- Guides the motor end of a small worm shaft in a prosthetic hand, and supports the worm's thrust bearing.
- Datum: the shaft's axis, and the thrust bearing's lower face.
- Shaft: hardened and ground stainless, 3.97 mm. It ends 2 mm below the thrust bearing, in a 0.3 mm chamfer.
- Housing: a 9 mm bore, shared with the thrust bearing above (4 x 9 x 4 mm) and the round nose of a gearmotor below. The motor is screwed up to a shoulder of the housing, and the outer rim of its nose, 0.8 mm wide, backs this part, which may take up to 3 mm of length.
- The shaft's end float, 0.05 mm, must be adjustable at assembly.
- Loads: 125 N of thrust while holding. In an overload 360 N of thrust and up to 120 N sideways.
- Speed up to 1120 rpm, in short runs, greased.
- Six in each hand: 600 a year.

The part is a plain bearing and a spacer at once. Phosphor bronze runs well on a hardened shaft in grease and doesn't creep under thrust as a polymer would, so the end float lasts.

A fitted length of about 2 mm is enough. The shaft's chamfer leaves 1.7 mm of it to bear, so the worst side load gives 120 / (4 × 1.7) = 18 MPa on the bore, and 360 N of thrust on the 20.6 mm² of the motor nose's rim gives 17.5 MPa. A longer bush would only push the motor further back.

Outside it measures 8.98 mm, so it slides into the housing's bore and can come out again. One outer edge has a 0.3 mm chamfer as a lead-in.

It is turned from bar and reamed in one chucking, which keeps bore, outside and face true to each other. The end float is set by facing the bush, so no shims are needed. But facing can only add float, and a bush turned to 2 mm would have nothing to spare: ±0.05 mm on each of housing, shaft, bearing and motor nose could already leave 0.2 mm too much. So it is turned 2.3 mm long, 0.1 mm more than the 2.2 mm that a drive can need, and then faced at its plain end to suit each drive.

The part in OpenSCAD (millimetres):

```openscad
// Worm bush, as turned. z = 0 is the motor's nose, to which its plain end is faced; the thrust bearing's lower face is at z = 2.

$fn = 96;

THRUST_BEARING = [4, 9, 4];
WORM_BUSH_T = 2;  // under the thrust bearing; it is faced to suit the end float
WORM_BUSH_SPARE = 0.3;  // more length at the plain end, to be faced off at assembly
LEAD_IN = 0.3;
BOND = 0.02;

module worm_bush_section() {
    inside = THRUST_BEARING[0] / 2;
    outside = (THRUST_BEARING[1] - BOND) / 2;
    polygon([
        [inside, -WORM_BUSH_SPARE],
        [outside, -WORM_BUSH_SPARE],
        [outside, WORM_BUSH_T - LEAD_IN],
        [outside - LEAD_IN, WORM_BUSH_T],
        [inside, WORM_BUSH_T]
    ]);
}

module worm_bush() {
    rotate_extrude() worm_bush_section();
}

worm_bush();
```
